This upright side of a child's kitchen tower, 3,000 a year and under 4.5 kg, holds every cross piece's end at (x,y) mm from counter edge and floor. Reaching 6 mm in (the platform 5.5 mm), with long edges rounded 8 mm on platform and step and 5 mm on the rail, are a platform 18×320 at x 218, top at 310, 410 or 510, with 5 mm pins at ±110; a step 18×130 at (453,241), pinned at x 408; an upright rail 18×60 at (49,140); and a 22 mm rod, flattened 3 mm below, at (350,874); pins go 4 mm deeper, and an upright rail 18×64 butts at (12,890) with 8 mm dowels at ±20, 11 mm long. M6 bolts pass through the centres of step, rails and rod, the rod's 14.5×2 mm head lying under a wing held by M6 screws in 9.7×12 mm inserts at (280,870) and (375,820), and 820 N may stand on platform or step nose (x 510) without tipping the tower.

Pockets on one face and holes right through suit 18 mm birch plywood, routed and bored inner face up, then turned for the outer edges and the recess that sinks the rod's bolt head. It is painted for kitchen use.

The pockets are 0.8 mm wider than the bare boards, to allow for paint. The platform grooves are closed at both ends, so the board cannot slide out. The step's groove runs out through the entry edge and supports the tread as far forward as it can.

That edge slopes at 7.5° and would reach the floor at x 517, behind the step's front at 518. A rounded toe takes the foot's flat to about 535.

Solid, the panel would weigh about 5.1 kg. The arch removes 0.9 kg and leaves 120 mm legs, and the panel weighs about 4.2 kg, under 4.5 kg. Above the arch it stays closed. A window between the top platform groove and the wing would save another 0.6 kg, but it can trap a child: the largest ball that passes it is about 185 mm across, so a small body can go through feet first and the head catch, where a safe opening stays under 89 mm or passes a 230 mm ball, as the arch does. The tower's opposite side needs the same closed panel, and its designer is asked for it.

The butted rail gets only dowel and bolt holes, because a pocket 3 mm from the edge would break into its rounding.

CAD program (CadQuery, mm):

```python
"""Far side. The inner face lies on z = 0."""

import cadquery as cq
from math import radians, tan

BOARD = 18  # birch plywood
HOUSING = 6  # depth of grooves and pockets
PLAY = 0.8  # of a bare board in its groove; paint on four faces leaves 0.5
EDGE_R = 3
INSIDE_R = 5
CORNER_R = 4
HEIGHT = 925
SLOPE = 7.5  # of the entry edge and its leg, degrees
ENTRY_X = 517  # entry edge, carried on to the floor
SHOULDER_R = 70
POST_W = 120  # leg at the counter edge
LEG_W = 120
ARCH_H = 270
ANKLE_H = 105
TOE = [(531, 64), (549, 40), (538, 0)]
PLATFORM_W = 320  # its counter edge is rounded like its nose
PLATFORM_X = 218
LEVEL_LOW, LEVEL_PITCH, LEVELS = 310, 100, 3  # the platform's top face
PIN_PITCH = 220
PIN_HOLE_D = 5.5  # once painted, the pin meets the top of its hole and holds the board down on its ledge
PIN_HOLE_DEPTH = 6
STEP_W = 130
STEP_AT = (453, 241)  # its housings run out through the entry edges
STEP_PIN_X = -45  # from the bolt: holds the back edge down under a foot on the nose
LOWER_RAIL_W = 60
LOWER_RAIL_AT = (49, 140)
TOP_RAIL_W = 64
TOP_RAIL_AT = (EDGE_R + BOARD / 2, HEIGHT - EDGE_R - TOP_RAIL_W / 2)  # inside the sides' rounded edges
ROD_D = 22  # straight-grained beech, free of knots
ROD_AT = (350, 874)
FLAT_DEPTH = 3
FLAT_CORNER_R = 3  # of the rod's D-shaped pocket
BOLT_HOLE_D = 7
RECESS_D, RECESS_DEPTH = 15.5, 2.5  # sinks the round rail's bolt under the wing
DOWEL_PITCH = 40
DOWEL_SIDE_DEPTH = 12
DOWEL_HOLE_D = 8.3  # dry in the painted side, which draws back to change the height
WING_H = 128
WING_AT = (220, HEIGHT - WING_H)
WING_HOLES = [(60, 73), (155, 23)]
WING_HOLE_D = 6.4  # in wing and side
INSERT_L = 12
INSERT_HOLE_D = 9.5
BOTH = (-1, 1)
PLATFORM_PINS = [s * PIN_PITCH / 2 for s in BOTH]
RAIL_DOWELS = [s * DOWEL_PITCH / 2 for s in BOTH]
GROOVES = [(PLATFORM_X, LEVEL_LOW + k * LEVEL_PITCH - BOARD / 2) for k in range(LEVELS)]
PIN_HOLES = [(x + pin, y) for x, y in GROOVES for pin in PLATFORM_PINS] + [(STEP_AT[0] + STEP_PIN_X, STEP_AT[1])]
DOWEL_HOLES = [(TOP_RAIL_AT[0], TOP_RAIL_AT[1] + dowel) for dowel in RAIL_DOWELS]
BOLT_HOLES = [LOWER_RAIL_AT, STEP_AT, ROD_AT, TOP_RAIL_AT]
INSERT_HOLES = [(WING_AT[0] + x, WING_AT[1] + y) for x, y in WING_HOLES]


def entry_edge(y, inset=0):
    return (ENTRY_X - inset - y * tan(radians(SLOPE)), y)


def round_corners(body, radius, *points):
    """Round the upright edges of a board that stand at the given points."""
    upright = body.edges("|Z")
    edges = [upright.edges(cq.selectors.NearestToPointSelector((x, y, -BOARD / 2))).val() for x, y in points]
    return body.newObject(edges).fillet(radius)


def side_board():
    arch = [(POST_W, 0), (POST_W, ARCH_H), entry_edge(ARCH_H, LEG_W), entry_edge(0, LEG_W)]
    outline = (
        cq.Workplane("XY")
        .moveTo(0, HEIGHT)
        .lineTo(*entry_edge(HEIGHT))
        .lineTo(*entry_edge(ANKLE_H))
    )
    for point in TOE:
        outline = outline.tangentArcPoint(point, relative=False)
    for point in reversed(arch):
        outline = outline.lineTo(*point)
    board = outline.lineTo(0, 0).close().extrude(-BOARD)
    board = round_corners(board, SHOULDER_R, entry_edge(HEIGHT))
    board = round_corners(board, INSIDE_R, arch[1], arch[2])
    # Closed above the arch: a window there could catch a child's head
    return round_corners(board, CORNER_R, (0, HEIGHT), (0, 0), arch[0], arch[3], TOE[-1])


def pocket(x, y, width, height):
    return (
        cq.Workplane("XY")
        .center(x, y)
        .rect(width, height)
        .extrude(-HOUSING)
        .edges("|Z")
        .fillet(INSIDE_R)
    )


def groove(at, length):
    """A level groove: the board lies on its lower wall, and the play is above."""
    return pocket(at[0], at[1] + PLAY / 2, length + PLAY, BOARD + PLAY)


def rail_pocket():
    return pocket(*LOWER_RAIL_AT, BOARD + PLAY, LOWER_RAIL_W + PLAY)


def rod_pocket():
    width = ROD_D + PLAY
    flat = (
        cq.Workplane("XY")
        .center(ROD_AT[0], ROD_AT[1] - width / 2)
        .rect(width, 2 * FLAT_DEPTH)
        .extrude(-HOUSING)
    )
    return (
        cq.Workplane("XY")
        .center(*ROD_AT)
        .circle(width / 2)
        .extrude(-HOUSING)
        .cut(flat)
        .edges("|Z")
        .edges("<Y")
        .fillet(FLAT_CORNER_R)
    )


def side_grooves():
    return [groove(at, PLATFORM_W) for at in GROOVES]


side = side_board().faces("|Z").edges().fillet(EDGE_R)
for housing in [rail_pocket(), rod_pocket(), groove(STEP_AT, STEP_W), *side_grooves()]:
    side = side.cut(housing)

side = (
    side
    .pushPoints(BOLT_HOLES).hole(BOLT_HOLE_D)
    .pushPoints(INSERT_HOLES).cboreHole(WING_HOLE_D, INSERT_HOLE_D, INSERT_L)
    .pushPoints(PIN_HOLES).hole(PIN_HOLE_D, HOUSING + PIN_HOLE_DEPTH)
    .pushPoints(DOWEL_HOLES).hole(DOWEL_HOLE_D, DOWEL_SIDE_DEPTH)
)
recess = (
    cq.Workplane("XY", origin=(*ROD_AT, -BOARD))
    .circle(RECESS_D / 2)
    .extrude(RECESS_DEPTH)
)

result = side.cut(recess)
```
